Rear disc of a 318 mm fan wheel: it joins six blades to the motor's rotor at 2,000 rpm. Datum: the axis and the blades' rear face; angles anticlockwise, seen from the inlet.

- Rotor: a 101.9 mm spigot centres the disc within 0.05 mm. The flange lies 6.3 mm forward, with five M5 screws at 60 mm radius, every 72° from 39.5°; heads 12.5 mm.
- Blades, every 60°: 1.52 mm flanges, holes 4.2 mm, on a 138 mm arc about x -60.5, y 13.7. Rivets (4 mm) at 24.5°, 50°, 75.5°; locating holes at 37.5°, 62.5°.
- Jig holes: 5.5 mm, 90 mm radius, 71.5° and 311.5°.
- Balance clips grip 3.5 mm of a 1.5 mm edge at the rim.

Each blade pulls 295 N, half of it here; starting takes 1.9 N·m. Keep the 70 mm outlet ahead open. Mark the clockwise rotation. Limits: 15 mm rearward, 0.4 kg. Room air, isopropanol. 20,000 yearly.

I press the disc from 1.52 mm aluminium 5052-H32 and pierce it after forming, so the holes keep their places. It weighs about 0.31 kg; in steel it would be 0.91 kg, over the limit.

The 102 mm opening leaves 0.05 mm a side round the spigot. A dish lifts the centre 5.3 mm, and five seats rise 1 mm more to meet the flange. Only these seats touch it, so the rest of the dish can't tilt the wheel. Behind, their 19 mm flats leave room for the 12.5 mm screw heads.

Twelve half-sheared pegs, 3.8 mm across, locate the blades. At 0.7 mm high they stay within the blade flanges. Each of the 18 rivets carries 295/2/3 = 49 N, which presses on its hole with 49/(4 × 1.52) = 8 MPa.

The rim turns back 8.2 mm, away from the outlet, and stiffens the disc. Beyond its 3.1 mm inner bend, 3.58 mm stays straight for the clips. An arrow coined 0.2 mm deep shows the rotation.

CAD program (FreeCAD, mm):

```python
"""Back plate."""

from math import cos, radians, sin, tan
import FreeCAD as App
import Part
from FreeCAD import Vector

WHEEL_R = 159
PLATE_T = 1.52
LIP = 8.2
LIP_BEND = 3.1
DISH_R, DISH_FOOT_R, DISH_H, DISH_BEND, OPENING_R = 73.5, 82.5, 5.3, 4, 51
SEAT_R, SEAT_H, SEAT_SLOPE = 10, 1, 1.8
JIG_D = 5.5
JIG_ANGLES = (71.5, 311.5)
JIG_BACK_R = 90
ARROW_R, ARROW_ANGLE = 97.5, 253
BLADES = 6
CONE_AT = (-60.5, 13.7)
CONE_TURN = 50
REAR_ROW, REAR_RIVETS, PEGS = 138, (-25.5, 0, 25.5), (-12.5, 12.5)
RIVET_HOLE = 4.2
PEG_D = 3.8
PEG_H = 0.7
WHEEL_SCREW_R, WHEEL_SCREWS, WHEEL_SCREW_ANGLE, WHEEL_SCREW_HOLE = 60, 5, 39.5, 5.5

Z = Vector(0, 0, 1)


def polar(r, angle, z=0):
    return Vector(r * cos(radians(angle)), r * sin(radians(angle)), z)


def outline(*corners):
    """A face through corners (u, v), or (u, v, radius) where they are rounded."""
    points = [Vector(c[0], c[1], 0) for c in corners]
    edges, ends = [], []
    for i, corner in enumerate(corners):
        p = points[i]
        enter = leave = p
        if len(corner) == 3:
            radius = corner[2]
            back = (points[i - 1] - p).normalize()
            ahead = (points[(i + 1) % len(points)] - p).normalize()
            half = back.getAngle(ahead) / 2
            enter = p + back * (radius / tan(half))
            leave = p + ahead * (radius / tan(half))
            middle = p + (back + ahead).normalize() * (radius / sin(half) - radius)
            edges.append(Part.Arc(enter, middle, leave).toShape())
        ends.append((enter, leave))
    for i in range(len(ends)):
        edges.append(Part.LineSegment(ends[i - 1][1], ends[i][0]).toShape())
    return Part.Face(Part.Wire(Part.sortEdges(edges)[0]))


def turned(*corners):
    """The outline through corners (r, z), revolved about Z."""
    face = outline(*corners)
    face.rotate(Vector(0, 0, 0), Vector(1, 0, 0), 90)
    return face.revolve(Vector(0, 0, 0), Z, 360)


BLADE_PLACES = [App.Placement(Vector(0, 0, 0), App.Rotation(Z, 360 / BLADES * k))
                * App.Placement(Vector(*CONE_AT, 0), App.Rotation(Z, CONE_TURN)) for k in range(BLADES)]
WHEEL_SCREW_SPOTS = [polar(WHEEL_SCREW_R, WHEEL_SCREW_ANGLE + 360 / WHEEL_SCREWS * k) for k in range(WHEEL_SCREWS)]


def on_blades(row, angles):
    """Where a row of holes of every blade lies on the wheel."""
    return [place.multVec(polar(row, a)) for place in BLADE_PLACES for a in angles]


def hole(radius, spot=Vector(0, 0, 0)):
    """A cutter through the whole height of the plate."""
    return Part.makeCylinder(radius, 2 * LIP, spot - Z * LIP)


pierced = True

t, lag = PLATE_T, 0.3 * PLATE_T
plate = turned((OPENING_R, DISH_H), (DISH_R, DISH_H, DISH_BEND + t), (DISH_FOOT_R, 0, DISH_BEND),
               (WHEEL_R, 0, LIP_BEND + t), (WHEEL_R, -LIP), (WHEEL_R - t, -LIP), (WHEEL_R - t, -t, LIP_BEND),
               (DISH_FOOT_R - lag, -t, DISH_BEND + t), (DISH_R - lag, DISH_H - t, DISH_BEND), (OPENING_R, DISH_H - t))
plate = plate.fuse(Part.makeCylinder(OPENING_R, t, Vector(0, 0, DISH_H - t))).removeSplitter()

raised, sunk = [], []
for spot in WHEEL_SCREW_SPOTS:  # sunk screw seats lie flat on the rotor flange
    raised.append(Part.makeCone(SEAT_R + SEAT_SLOPE, SEAT_R, SEAT_H, spot + Z * DISH_H))
    sunk.append(Part.makeCone(SEAT_R - lag + SEAT_SLOPE, SEAT_R - lag, SEAT_H, spot + Z * (DISH_H - t)))
for spot in on_blades(REAR_ROW, PEGS):  # half-sheared pegs locate the blades
    raised.append(Part.makeCylinder(PEG_D / 2, PEG_H, spot))
    sunk.append(Part.makeCylinder(PEG_D / 2, PEG_H, spot - Z * t))

# coined arrow: the way it turns
arrow = outline((0, -15), (5, -7), (2, -7), (2, 15), (-2, 15), (-2, -7), (-5, -7))
arrow.Placement = App.Placement(polar(ARROW_R, ARROW_ANGLE), App.Rotation(Z, ARROW_ANGLE))
sunk.append(arrow.extrude(Vector(0, 0, -0.2)))

plate = plate.multiFuse(raised).removeSplitter().cut(sunk)

if pierced:
    holes = [hole(OPENING_R)]
    holes += [hole(RIVET_HOLE / 2, spot) for spot in on_blades(REAR_ROW, REAR_RIVETS)]
    holes += [hole(JIG_D / 2, polar(JIG_BACK_R, a)) for a in JIG_ANGLES]
    holes += [hole(WHEEL_SCREW_HOLE / 2, spot) for spot in WHEEL_SCREW_SPOTS]
    plate = plate.cut(holes)

result = plate.removeSplitter()
Part.show(result)
```
